Four screws hold the lid of an outdoor switch box, each sunk in a round recess. A cap closes each recess against dirt once the electrician has finished. The recesses lie outside the sealed room, so the cap need not be watertight.
- Recess, measured from the lid's outer face: 7.5 mm across at the mouth, narrowing by 0.6° a side, with a counterbore 8.6 mm across and 0.6 mm deep.
- The screw's head begins 6.4 mm below the face.
- The cap goes in under a thumb, sits flush and stays put with the lid upright on a wall.
- A small screwdriver must get it out again without marking the lid.
- −25 to +40 °C, in sun and rain.
- 200,000 a year, four to a product.

A plain plug that fitted tightly over its whole length would be hard to push in by thumb, and the recess tapers. So the skirt runs about 0.1 mm clear on each side, and one narrow bead near its end does the gripping. The bead is 7.55 mm across where the recess has narrowed to about 7.43 mm, an interference of 0.06 mm a side.

The cap is injection moulded in polypropylene, in a UV-stabilised impact copolymer, since the plain homopolymer turns brittle in sun and in frost. The bead stands about 0.17 mm proud of the skirt, under 5% of its radius, and polypropylene gives enough for it to be stripped from the mould without a slide. The skirt's 0.8 mm wall also lets the bead yield as it enters.

An 8.3 mm brim, 0.6 mm thick, stops the cap flush in the counterbore. Just under the brim the skirt flares to 7.4 mm across, where the recess is 7.49 mm. A flare as wide as the bead, 7.55 mm, would wedge there and could hold the cap about 0.08 mm proud.

The brim is whole all round. A notch through it would let a blade in at the edge but give it nothing to lift, since the counterbore's floor lies below and the skirt fills the recess behind. The way in has to be in the lid: without one, the cap can't be got out without marking it. So the lid's designer is asked for a ramp 3 mm wide beside each recess, running from the face 2.5 mm outside the counterbore down to 1.4 mm deep at the recess's wall. It goes on the side toward the screw above or below, so that the screwdriver lies beside the switch's knob and not against it. A blade 0.4 mm thick then slides under the brim, where it has 0.6 mm of room, and a twist lifts the cap. At 4 mm deep, the cap ends 2.4 mm above the screw.

CAD program (CadQuery, mm):

```python
"""Small cap."""

from math import radians, tan
import cadquery as cq

DRAFT = 0.6
PLAY = 0.1
SLOPE = tan(radians(DRAFT))
SMALL_CAP_H = 4
SMALL_BRIM_D = 8.3
SMALL_BRIM_T = 0.6
CAP_WALL = 0.8
CAP_GRIP, CAP_BEAD = 0.05, 0.6
SINK_D = 7.5
bore = SINK_D
height = SMALL_CAP_H
brim_d = SMALL_BRIM_D
brim_t = SMALL_BRIM_T

body, bead, inside = bore / 2 - PLAY, (bore + CAP_GRIP) / 2, bore / 2 - PLAY - CAP_WALL
cap = (
    cq.Workplane("XZ")
    .polyline([
        (0, 0), (brim_d / 2, 0), (brim_d / 2, brim_t), (body + PLAY / 2, brim_t),  # the flare clears the recess
        (body, brim_t + 3 * PLAY), (body - height * SLOPE, height - 2 * CAP_BEAD),
        (bead, height - 1.5 * CAP_BEAD), (bead, height - CAP_BEAD / 2), (body - PLAY, height),
        (inside, height), (inside - height * SLOPE, CAP_WALL), (0, CAP_WALL),
    ])
    .close()
    .revolve(360, (0, 0, 0), (0, 1, 0))
)

result = cap
```
